- Keeps flat walls off one propeller of a toy quadcopter. Children fit and remove it by hand, from below.
- Datum, mm: rotor axis, +x outward from the aircraft, z = 0 at the top of the motor cup.
- Cup: 8.1 across at z = 0, narrowing downward by 0.6 degrees a side, wall 0.9. On its +x side it has a notch 2.4 wide from z = 0 to -2.0, and a slot 2.6 wide from z = -3.3 down.
- Arm: joins the cup on the -x side, with a half-round underside 7.6 wide, lowest at z = -2.05.
- Propeller: sweeps radius 15 between z = 6.2 and 9.9.
- Room: up to 21.7 from the axis toward +45 and -45 degrees; floor at z = -11.
- Load: 4 N sideways on the outside. The cup's arm must not yield when the piece is pulled off.
- Four per aircraft, 800,000 a year.

A piece that snaps on by hand and takes knocks should bend without cracking, so I choose PP. It is injection moulded, with a parting line that climbs with the spokes.

The rim is 2 mm wide and 1.5 mm high. Its outside is 20.7 to 21.6 mm from the axis, at least 5.7 mm beyond the blade tips. It spans about 130 degrees. Two 1.3 mm spokes stay low until about radius 15, then climb to the rim, so they pass under the blades with room to spare.

The collar is a closed ring, 10 mm across and 4.2 mm high, with an 8.14 mm bore that follows the cup's taper over its upper half. A saddle cut in its -x side fits the arm, which stops the ring and keeps it from turning.

Opposite, a 0.32 mm barb runs up the slot, rides over the wall and clicks into the notch. Its faces slope at 22 degrees for pushing on and 25 for pulling off, so it should let go before the arm yields, which is to be tested. The bore is relieved by 0.08 mm at both sides, so the ring can go oval meanwhile.

The model, in CadQuery:

```python
"""Guard."""

import math
import cadquery as cq

SPACING = 33.6  # between neighbouring rotor axes
CUP_STEP = 1
SUNK = 0.4  # the arm is widest at CUP_STEP + SUNK above the cup's top
CUP_D = 8.1
CUP_DRAFT = 0.6
COLLAR_D, COLLAR_H = 10, 4.2
COLLAR_BORE = CUP_D + 0.04  # at its top: the closed ring slides over the cup, and follows its taper down to the parting
SADDLE_W, SADDLE_H = 7.6, 3.45  # it cradles the arm, which stops the collar and keeps it from turning
BARB_ARC, BARB_OUT, BARB_Z, BARB_LAND = 26, 0.32, -1.2, 0.2  # it runs up the cup's outer slot and clicks in above it
BARB_LEAD = 22
BARB_HOLD = 25
RELIEF_D, RELIEF_DEEP = 7.8, 0.08  # the bore is relieved at both sides, so that the ring can go oval while the barb rides over
RIM_OUTSIDE = [(21.5, 0), (21.6, 25), (21.5, 45), (21.2, 57), (20.7, 64.5)]  # radius, angle
RIM_W, RIM_H, RIM_RISE = 2, 1.5, 6.8
SPOKE_W, SPOKE_ANGLE = 1.3, 55
SPOKE_FOOT_R, SPOKE_FOOT_H, SPOKE_Z = 5.8, 3.4, -COLLAR_H / 2
KNEE_R, KNEE_H, KNEE_Z = 16.1, 2, 0.6  # the spokes stay low until they have passed the blade tips
SPOKE_HEAD_R, CLIMB_T = 19.1, 1.3  # the climb from knee to rim, and its thickness along the radius
CORNER_OUT, CORNER_IN, GUARD_EDGE = 1.2, 2.3, 0.5


def tan(degrees):
    return math.tan(math.radians(degrees))


def polar(radius, degrees):
    return cq.Vector(radius * math.cos(math.radians(degrees)), radius * math.sin(math.radians(degrees)))


def mirrored(point):
    return cq.Vector(point.x, -point.y)


def turned(profile):
    """A solid of revolution about z from (radius, z) or (radius, z, corner radius) points."""
    section = cq.Sketch().polygon([p[:2] for p in profile + profile[:1]])
    for r, z, corner in (p for p in profile if len(p) == 3):
        section = section.reset().vertices(cq.selectors.NearestToPointSelector((r, z, 0))).fillet(corner)
    return cq.Workplane("XZ").placeSketch(section.reset()).revolve(360, (0, 0, 0), (0, 1, 0))


def guard_line(up=0):
    """The guard's middle (0), top (1) or underside (-1) as (radius, z), from the collar out over the rim."""
    foot, knee, head = SPOKE_Z + up * SPOKE_FOOT_H / 2, KNEE_Z + up * KNEE_H / 2, RIM_RISE + up * RIM_H / 2
    lean = up * CLIMB_T / 2
    return [(3, foot), (SPOKE_FOOT_R, foot, 1.5), (KNEE_R - lean, knee, 3.5 - up), (SPOKE_HEAD_R - lean, head, 1.3 + up / 2), (RIM_OUTSIDE[0][0] + 2, head)]


def guard_plan(rim_w, spoke_w, corner):
    """The area inside the rim and both spokes, measured from their outer edges."""
    rim = cq.Edge.makeSpline([polar(r - rim_w, -a) for r, a in RIM_OUTSIDE[:0:-1]] + [polar(r - rim_w, a) for r, a in RIM_OUTSIDE])
    inward = polar(1, SPOKE_ANGLE - 90)
    tip = polar(*RIM_OUTSIDE[-1]) + inward * spoke_w
    apex = cq.Vector(tip.x - tip.y / tan(SPOKE_ANGLE), 0)

    # the corner's arc touches both the rim and the spoke
    low, high = 0.5, 1.0
    for _ in range(40):
        at = (low + high) / 2
        tangent = rim.tangentAt(at)
        middle = rim.positionAt(at) + cq.Vector(-tangent.y, tangent.x) * corner
        if (middle - apex).dot(inward) > corner:
            low = at
        else:
            high = at
    rim = rim.trim(rim.paramAt(1 - at), rim.paramAt(at))
    end = middle - inward * corner
    bend = middle + (rim.endPoint() + end - middle * 2).normalized() * corner

    outline = cq.Wire.assembleEdges(
        [
            rim,
            cq.Edge.makeThreePointArc(rim.endPoint(), bend, end),
            cq.Edge.makeLine(end, apex),
            cq.Edge.makeLine(apex, mirrored(end)),
            cq.Edge.makeThreePointArc(mirrored(end), mirrored(bend), rim.startPoint()),
        ]
    )
    return cq.Sketch().face(outline)


def guard_edge(part, edge):
    """True where a side of the guard meets its top or underside."""
    a, b = (face.normalAt(edge.positionAt(0.5)) for face in edge.ancestors(part, "Face"))
    return abs(a.dot(b)) < 0.8


def collar():
    """A closed ring round the motor cup, with a saddle for the arm and, opposite it, a barb."""
    bore, out, crest = COLLAR_BORE / 2, COLLAR_D / 2, CUP_D / 2 - BARB_OUT
    waist = bore + SPOKE_Z * tan(CUP_DRAFT)
    high, low, deep = BARB_Z + BARB_LAND / 2, BARB_Z - BARB_LAND / 2, bore + 0.05 - crest
    ring = turned([(waist, SPOKE_Z), (waist, -COLLAR_H), (out, -COLLAR_H, 0.3), (out, 0, 0.2), (bore + 0.1, 0), (bore, -0.2)])
    saddle = cq.Workplane("YZ").center(0, CUP_STEP + SUNK).ellipse(SADDLE_W / 2, SADDLE_H).extrude(-COLLAR_D)
    relief = cq.Workplane("XY").slot2D(COLLAR_BORE + 2 * RELIEF_DEEP, RELIEF_D, 90).extrude(-COLLAR_H)
    barb = (
        cq.Workplane("XZ")
        .polyline([(crest, low), (crest + deep, low - deep / tan(BARB_HOLD)), (crest + deep, high + deep / tan(BARB_LEAD)), (crest, high)])
        .close()
        .revolve(BARB_ARC, (0, 0, 0), (0, 1, 0))
        .rotate((0, 0, 0), (0, 0, 1), -BARB_ARC / 2)
    )
    return ring.cut(saddle).cut(relief).union(barb)


def raised(plan):
    """A plan extruded from the collar's underside to above the rim."""
    return cq.Workplane("XY", origin=(0, 0, -COLLAR_H)).placeSketch(plan).extrude(COLLAR_H + RIM_RISE + RIM_H)


guard = (
    raised(guard_plan(0, 0, CORNER_OUT))
    .cut(raised(guard_plan(RIM_W, SPOKE_W, CORNER_IN)))
    .cut(raised(cq.Sketch().circle(COLLAR_D / 2 - 0.75)))
    .intersect(turned(guard_line(-1) + guard_line(1)[::-1]))
)
body = guard.val()
guard = (
    guard.edges()
    .filter(lambda e: math.hypot(e.Center().x, e.Center().y) > COLLAR_D / 2 - 0.6 and guard_edge(body, e))
    .fillet(GUARD_EDGE)
    .union(collar())
)

result = guard
```
